Two weight-lifting bars are stored on end beside the post of a rack, and this part holds them near the top. Origin: the post's axis, at the height of the fixing bolt; x is sideways, y to the rear.

- The post is 40 mm square, about 40.2 when coated. It has one M10 hole from front to rear at z = 0 and may not be cut further. Its top end is free during assembly.
- The bars are 25 to 30 mm thick. Their feet stand at z = -810, y = 0, in slots from x = 63 to 131 on each side.
- Each bar must lean inward and stay by its own weight, and lift out by hand without a catch. It leans with less than 20 N.
- Weight plates hang beyond y = ±44; the part and its bolt must stay inside that.
- Peg flanges on the post begin at z = 55.
- 20,000 a year.

The loads are small, so 2 mm S235 sheet will do. The part is a box folded from one blank round a mandrel, with windows 41 wide in its top and bottom, so that it slides down over the uncut post.

Inside it measures 40.8 from front to rear, which leaves play after both parts are coated. The rear wall ends in two tongues, 11 apart. The bolt's washer spans them and draws the box tight. The front wall lies flat on the post and the windows' edges stop it turning. The walls reach only 22 in front and 22.8 behind, which leaves room for the bolt.

Each end is a fork 32 wide, open outward, with the round of its recess centred at x = 60. A bar rests there with its centre at 56 to 59, inside any position of its foot, so it leans in by 1.3 to 4.4°. The front finger lies high and the rear one low. The free corner of each finger's front or rear wall is rounded to 5, the one beside the bar to 1. The part is tumbled and powder coated.

The part in FreeCAD (millimetres):

```python
"""Bar holder."""

import FreeCAD as App
import Part
from FreeCAD import Vector

TUBE = 40
HALF = TUBE / 2
HOLE = 10.5  # ISO 273 fine, for the M10 bolt
BAR_SEAT = 32  # the width of the forks, for standard bars of 25 to 30
HOLDER_L, FORK_X, FINGER_R = 194, 60, 5
HOLDER_T, HOLDER_R = 2, 2  # sheet and inside radius; its walls stand proud of the upright
HOLDER_PLAY, SLIT = 0.8, 1  # behind the upright, and between bottom and front wall, until the bolt is tight
HOLDER_FRONT, HOLDER_REAR = HALF + HOLDER_T, HALF + HOLDER_PLAY + HOLDER_T
WINDOW_W = TUBE + 1  # for the upright, with room for tolerance and powder coat
TONGUE_GAP = 11  # the rear wall ends in two tongues, which the nut's washer clamps on the upright
RELIEF_W, RELIEF_DEEP = 2, 6  # where the bends end
CORNER_R = 1  # the die wants round corners


def block(length, y0, y1, height, x=0, z=0):
    """A box from y0 to y1, centred on x and z."""
    return Part.makeBox(length, y1 - y0, height, Vector(x - length / 2, y0, z - height / 2))


def fillet(shape, radius, middles):
    """Round the edges that have their middles at these points."""
    edges = [
        e for e in shape.Edges
        if any(e.CenterOfMass.distanceToPoint(Vector(*m)) < 0.01 for m in middles)
    ]
    return shape.makeFillet(radius, edges)


def notch(center, out, across, depth):
    """A U-shaped cutter, round about its center and open towards out."""
    a, b = center + across, center - across
    tip = center - out * (across.Length / out.Length)
    sides = Part.makePolygon([b, b + out, a + out, a])
    wire = Part.Wire([Part.Arc(a, tip, b).toShape()] + sides.Edges)
    return Part.Face(wire).extrude(depth)


end, inside, rear, outer_r = HOLDER_L / 2, HALF - HOLDER_T, HALF + HOLDER_PLAY, HOLDER_R + HOLDER_T
front_mid, rear_mid = -HALF - HOLDER_T / 2, rear + HOLDER_T / 2  # halfway through the walls
sheet_mid = HALF - HOLDER_T / 2

# front, top, rear and bottom wall
holder = fillet(
    block(HOLDER_L, -HOLDER_FRONT, HOLDER_REAR, TUBE),
    outer_r,
    [(0, -HOLDER_FRONT, HALF), (0, HOLDER_REAR, HALF), (0, HOLDER_REAR, -HALF)],
)
cavity = fillet(
    block(HOLDER_L, -HALF, rear, 2 * inside),
    HOLDER_R,
    [(0, -HALF, inside), (0, rear, inside), (0, rear, -inside)],
)
slit = block(HOLDER_L, -HALF, -HALF + SLIT, HOLDER_T, z=-sheet_mid)
holder = holder.cut(cavity).cut(slit).removeSplitter()

# a fork at each end, through top and bottom wall
for s in (-1, 1):
    fork = notch(
        Vector(s * FORK_X, 0, -HALF),
        Vector(s * end, 0, 0),
        Vector(0, BAR_SEAT / 2, 0),
        Vector(0, 0, TUBE),
    )
    holder = holder.cut(fork)

for side in (1, -1):  # the front fingers lie high, the rear ones low
    y0, y1 = (-HOLDER_REAR, 0) if side == 1 else (0, HOLDER_REAR)
    for s in (-1, 1):
        space = block(2 * (end - FORK_X), y0, y1, TUBE, x=s * end, z=-side * HALF)
        holder = holder.cut(fillet(space, FINGER_R, [(s * FORK_X, (y0 + y1) / 2, 0)]))
holder = fillet(
    holder.removeSplitter(),
    FINGER_R,
    [(s * end, y, 0) for s in (-1, 1) for y in (front_mid, rear_mid)],
)

# windows for the upright, and the gap between the tongues
for s in (-1, 1):
    window = fillet(
        block(WINDOW_W, -HALF, HOLDER_REAR, 2 * RELIEF_DEEP, z=s * HALF),
        CORNER_R,
        [(x, (HOLDER_REAR - HALF) / 2, s * (HALF - RELIEF_DEEP)) for x in (-WINDOW_W / 2, WINDOW_W / 2)],
    )
    holder = holder.cut(window)
gap = block(TONGUE_GAP, -HALF, HOLDER_REAR, TUBE)
holder = holder.cut(gap)

# across the upright the front wall stays flat, between two reliefs
holder = holder.fuse(block(WINDOW_W, -HOLDER_FRONT, -HALF, TUBE)).removeSplitter()
for s in (-1, 1):
    relief = notch(
        Vector(s * (WINDOW_W - RELIEF_W) / 2, -HALF, HALF - RELIEF_DEEP + RELIEF_W / 2),
        Vector(0, 0, RELIEF_DEEP),
        Vector(RELIEF_W / 2, 0, 0),
        Vector(0, -HOLDER_T, 0),
    )
    holder = holder.cut(relief)

corners = []
for s in (-1, 1):
    corners += [
        # top wall
        (s * end, -BAR_SEAT / 2, sheet_mid),
        (s * FORK_X, BAR_SEAT / 2, sheet_mid),
        # bottom wall
        (s * end, BAR_SEAT / 2, -sheet_mid),
        (s * FORK_X, -BAR_SEAT / 2, -sheet_mid),
        (s * FORK_X, -HALF + SLIT, -sheet_mid),
        (s * WINDOW_W / 2, -HALF + SLIT, -sheet_mid),
        # front wall
        (s * FORK_X, front_mid, -HALF),
        (s * (WINDOW_W / 2 - RELIEF_W), front_mid, HALF),
        # tongues
        (s * TONGUE_GAP / 2, rear_mid, HALF - RELIEF_DEEP),
        (s * TONGUE_GAP / 2, rear_mid, -HALF + RELIEF_DEEP),
    ]
holder = fillet(holder.removeSplitter(), CORNER_R, corners)

result = holder.cut(Part.makeCylinder(HOLE / 2, HOLDER_T, Vector(0, -HALF, 0), Vector(0, -1, 0)))
Part.show(result)
```
